A castored cabinet for a wafer dryer, 700 mm wide and deep, needs corner uprights 1,700 mm tall, four to a cabinet and 600 a year. Horizontal rails 40 mm square, with an M8 thread in the middle of each end, meet two adjacent faces with their centres 20, 420, 635, 850, 1,465 and 1,680 mm above the foot, though not every corner has a rail at every height; between them 8 mm panels stand 11.5 mm deep in the same faces, on the centre lines, slide in from above and must be free to grow. Under the foot lies a castor plate with a countersunk M8 hole on the upright's axis, snap-in strips with a flange 12 x 1 mm close what stays open outside, and on an uneven floor the 175 kg machine may rest almost wholly on two opposite castors, which puts about 860 N on one upright.

Rails and panels have to enter the same two faces, and strips the two outer ones, so I use a slotted 6063-T6 profile, 40 mm square, sawn to 1,700 mm and anodised. The slot mouth is 8.2 mm for the 8 mm panels, and its depth of 12.2 mm leaves 0.7 mm beyond each panel edge for growth. Behind the lips the slot widens to 20 mm, so the 14 mm heads of the rails' M8 button screws slide down it with the rail.

Those screws are tightened from outside. At each rail height a 7 mm hole crosses the post both ways and lets a 5 mm key through. It is narrower than the slot mouth, so the lips stay whole, and the strips hide it. Every post has all twelve holes, so one part serves all four corners.

The core is tapped M8, 24 mm deep, for the castor plate. Its M8 x 30 screw, through 9.53 mm of plate, reaches 20.5 mm up and blocks the lowest key holes, which lie 16.5 to 23.5 mm above the foot. The castor covers that screw's head, so to retighten the lowest rails both would have to come off. The screw must change to M8 x 25, which reaches 15.5 mm, ends 1 mm below the holes and still has nearly two diameters of thread. Strength decides nothing: about 595 mm² remains at the holes, and 860 / 595 = 1.4 MPa.

The model, in CadQuery:

```python
"""Post, upright along z. The origin is at mid-height, so the foot lies at z = -850."""

import cadquery as cq

PLATE_3_8 = 9.53

PROFILE = 40
FRAME_H = 1700
SLOT_W, SLOT_LIP, SLOT_DEEP, SLOT_ROOM, CORE_D = 8.2, 4.5, 12.2, 20, 6.8  # slot 8 profile
KEY_HOLE, CORE_THREAD = 7, 24
STRIP_W, STRIP_T = 12, 1
CASTOR_H = 100
FOOT_T = PLATE_3_8
FRAME_Z = CASTOR_H + FOOT_T
RAIL_Z = [FRAME_Z + PROFILE / 2 + rise for rise in (0, 400, 615, 830, 1445, FRAME_H - PROFILE)]


def profile_bar(length):
    """A length of profile about z, its core tapped M8 at both ends."""
    face = PROFILE / 2
    half = [(STRIP_W / 2 + 0.1, face), (STRIP_W / 2 + 0.1, face - STRIP_T), (SLOT_W / 2, face - STRIP_T), (SLOT_W / 2, face - SLOT_LIP),
            (SLOT_ROOM / 2, face - SLOT_LIP), (SLOT_ROOM / 2, SLOT_ROOM / 2 + 2.5), (face - SLOT_DEEP - 2.5, face - SLOT_DEEP)]
    slot = (
        cq.Workplane("XY")
        .polyline([(-x, y) for x, y in half] + half[::-1])
        .close()
        .extrude(length / 2, both=True)
    )
    corners = (
        cq.Workplane("XY")
        .rarray(30, 30, 2, 2)
        .rect(6, 6)
        .extrude(length / 2, both=True)
        .edges("|Z")
        .fillet(1)
    )
    core = cq.Workplane("XY").circle(CORE_D / 2).extrude(length / 2, both=True)

    bar = cq.Workplane("XY").box(PROFILE, PROFILE, length).edges("|Z").fillet(2)
    bar = bar.cut(core).cut(corners)
    for angle in (0, 90, 180, 270):
        bar = bar.cut(slot.rotate((0, 0, 0), (0, 0, 1), angle))
    for end in (-1, 1):
        thread = cq.Workplane("XY", origin=(0, 0, end * length / 2)).circle(8 / 2).extrude(-end * CORE_THREAD)
        bar = bar.cut(thread)
    return bar


middle = FRAME_Z + FRAME_H / 2
post = profile_bar(FRAME_H)
for plane in ("YZ", "XZ"):  # holes for the key, under the slot strips
    holes = (
        cq.Workplane(plane)
        .pushPoints([(0, z - middle) for z in RAIL_Z])
        .circle(KEY_HOLE / 2)
        .extrude(PROFILE / 2, both=True)
    )
    post = post.cut(holes)

result = post
```
